- Turns a small servo's motion into the push and pull of a link that tilts a camera.
- Datum: end face of the servo's shaft, on its axis; outward is away from the servo.
- Shaft: 3 mm, with a flat 1.2 mm from the axis; its end takes a 1.4 x 4 mm tapping screw with a head 2.7 mm across and 1.15 mm high. The servo's boss ends 2.1 mm behind the datum.
- Link: 3.6 mm wide, with a 1.8 mm slot. It lies from 0.3 mm behind the datum to 0.8 mm outward of it. A fixed guide, on the strap that holds the servo, stands 0.3 mm behind the link. Its pin must run at 7.5 mm radius.
- Swing: 45 degrees to each side of square to the link.
- Torque: 5 N mm steady, 15 at stall.
- Free room outward of the datum: 4 mm.
- One per aircraft, 100,000 a year.

The link lies beside the shaft's end, so the arm goes outside it and its pin points back toward the servo. The guide lets the link slip back by 0.3 mm, less than the 1.1 mm of pin in it, so it stays on without a clip.

Acetal suits a pin that slides in a slot. At the ends of the swing the lever is 7.5 × cos 45° = 5.3 mm, so stall puts 15 / 5.3 = 2.8 N on the pin. Acting 0.75 mm from the arm, that bends the 1.6 mm pin to about 5 MPa.

The hub is 4.8 mm across. Hub radius and half the link make 4.2 mm, less than 5.3, so the link passes freely. The hub grips 1.8 mm of shaft, and the flat carries the torque. A 1.2 mm recess sinks the screw's head and leaves 1 mm beneath it. The arm is 3 mm wide and 1.2 mm thick. Everything opens along the shaft, so a plain two-part mould forms it.

The part in OpenSCAD (millimetres):

```openscad
// Servo crank. Drawn along z, from the back of its hub; the arm points to +y, and its pin back through the link.

$fn = 96;

DRAFT = 1;
LEAD_IN = 0.3;
CLEAR_D = 1.6;
WELL_D = 3;
CRANK = 7.5;
PIN_D = 1.6;
LINK_T = 1.1;
SERVO_SHAFT = 3;
SERVO_FLAT = 1.2;
SERVO_GRIP = 1.8;
CRANK_H = 4;
CRANK_T = 1.2;
ARM_W = 3;
eps = 0.01;

// A round core pin that is d across at its top, z = 0, and narrows downward.
module post(d, depth, draft = DRAFT) {
    translate([0, 0, -depth])
        cylinder(h = depth + eps, r1 = d / 2 - depth * tan(draft), r2 = d / 2 + eps * tan(draft));
}

// A rod that hangs from z = 0, with a lead-in at its lower end.
module pin(d, length) {
    rotate_extrude()
        polygon([
            [0, -length],
            [d / 2 - LEAD_IN / 2, -length],
            [d / 2, LEAD_IN - length],
            [d / 2, eps],
            [0, eps]
        ]);
}

module shaft_section(grow = 0) {
    difference() {
        circle(SERVO_SHAFT / 2 + grow);
        translate([0, -SERVO_FLAT - grow - 1])
            square([4, 2], center = true);
    }
}

module arm() {
    linear_extrude(CRANK_T)
        hull() {
            circle(d = ARM_W);
            translate([0, CRANK]) circle(d = ARM_W);
        }
}

difference() {
    union() {
        cylinder(h = CRANK_H, r = SERVO_SHAFT / 2 + 0.9);
        translate([0, 0, CRANK_H - CRANK_T]) {
            arm();
            translate([0, CRANK, 0]) pin(PIN_D, LINK_T + 0.2);
        }
    }
    translate([0, 0, -eps])
        linear_extrude(SERVO_GRIP + eps)
            shaft_section(0.03);
    translate([0, 0, -eps])
        cylinder(h = CRANK_H + 2 * eps, d = CLEAR_D);
    translate([0, 0, CRANK_H])
        post(WELL_D, CRANK_H - SERVO_GRIP - 1);
}
```
